On a walking robot's deck, a bought interface box for the laser scanner has to sit with its underside 47 mm above the sheet. Design what goes between the two.

- Box: 92 × 80 mm, 150 g, with four M4 threads, 9 mm deep, in its floor on 70 × 58 mm.
- Deck: 3 mm sheet with 4.5 mm holes on the same pattern. M4 × 55 screws come up from below and must hold box and stand together.
- The stand must not show beyond the box.
- The walk shakes it, and cables pull lightly on the box. It stands in the rain.
- Ten are made a year, so no tool can be paid for. Keep it light.

At ten a year I print it in PA12 powder: no tool, no rust and little mass. Four loose spacers would do the same job, but they would have to be held in line while the screws go in, and each could tilt.

So the four posts are joined by a wall 3 mm thick into one open frame, 82 × 70 mm, which stays 5 mm inside the box's outline. The posts are 11 mm across and stand in the frame's rounded corners. They carry the screws' clamping force straight from box to deck, so the thin wall only has to keep them upright.

Their bores are 5 mm, which leaves the M4 screws free over the full 47 mm. The screws reach 5 mm into the box. Every cross section is the same, so the stand prints upright without overhangs.

The part in build123d (millimetres):

```python
"""Box stand."""

from build123d import *

BOX_HOLES = (70, 58)
STAND_H = 47


def four(x, y):
    return [(i * x, j * y) for i in (-1, 1) for j in (-1, 1)]


def grid(pitch, x=0, y=0):
    return [(x + u, y + v) for u, v in four(pitch[0] / 2, pitch[1] / 2)]


with BuildPart() as stand:
    with BuildSketch():
        RectangleRounded(BOX_HOLES[0] + 12, BOX_HOLES[1] + 12, 6)
        RectangleRounded(BOX_HOLES[0] + 6, BOX_HOLES[1] + 6, 3, mode=Mode.SUBTRACT)
        with Locations(*grid(BOX_HOLES)):
            Circle(5.5)
            Circle(2.5, mode=Mode.SUBTRACT)
    extrude(amount=STAND_H)

result = stand.part
```
